- Sliding part of a music stand's column, 20,000 a year.
- Datum: its upper end. A bush sits there with a 22.4 mm sleeve, 50 mm long, and a round catch of 4 mm, 26 mm down.
- An M6 weld nut, with a 16 mm saddle curved for a 25 mm tube, is centred 21 mm down and 90° round from the catch, anticlockwise seen from above. Its screw passes into the tube and pushes back on the nut with 1,250 N.
- Two guide shells, 50 mm long, cover the lower end. Their 5.7 mm pegs enter on opposite sides, 25 mm above that end, in line with the nut.
- The tube slides in a collar with a 25.35 mm bore, 24 mm high above its shoulder. Travel is 406 mm: down until the saddle meets the collar, up until the shells meet the shoulder.
- Below the shoulder, 459 mm are free.
- Bending at the collar: 4 N·m.

The tube must be straight, smooth and round outside, so it is stock steel tube of 25 mm, sawn, drilled in a jig and powder coated after the nut is welded on. With the coat it measures 25.14 mm and slides in the collar with 0.21 mm to spare.

The length follows from the two stops. From the top there are 29 mm to the saddle's lower edge, 24 mm of collar, 406 mm of travel and 50 mm of shells: 509 mm. At the lowest setting 456 mm hang below the shoulder, 3 mm short of the room there.

The wall is 1.2 mm, which leaves the bush 0.2 mm on the diameter. Bending gives only about 8 MPa; the screw's 1,250 N at the weld nut is the harder load, and by estimate it brings the wall near yield.

The holes are 6 mm for the pegs, 6.6 mm for the screw and 4.5 mm for the catch, each through one wall. The thread is left to the nut.

The model, in FreeCAD:

```python
"""Middle tube. It stands on z = 0, its lower end; the datum, its upper end, is at z = 509."""

import FreeCAD as App
import Part
from FreeCAD import Vector

M6_CLEAR = 6.6
MIDDLE_D, MIDDLE_WALL, MIDDLE_L = 25, 1.2, 509
SHELL_L = 50
PEG_HOLE = 6
TOP_DROP = 21
PIP_D = 4.5
PIP_DROP = 26
MIDDLE_TUBE = MIDDLE_D, MIDDLE_WALL, MIDDLE_L, [(PEG_HOLE, SHELL_L / 2, 0), (PEG_HOLE, SHELL_L / 2, 180),
                                                (M6_CLEAR, MIDDLE_L - TOP_DROP, 0), (PIP_D, MIDDLE_L - PIP_DROP, -90)]


def tube(d, wall, length, holes):
    part = Part.makeCylinder(d / 2, length).cut(Part.makeCylinder(d / 2 - wall, length))
    for size, z, way in holes:
        drill = Part.makeCylinder(size / 2, d, Vector(0, 0, z), Vector(1, 0, 0))
        part = part.cut(drill.rotated(Vector(0, 0, 0), Vector(0, 0, 1), way))
    return part


result = tube(*MIDDLE_TUBE)
Part.show(result)
```
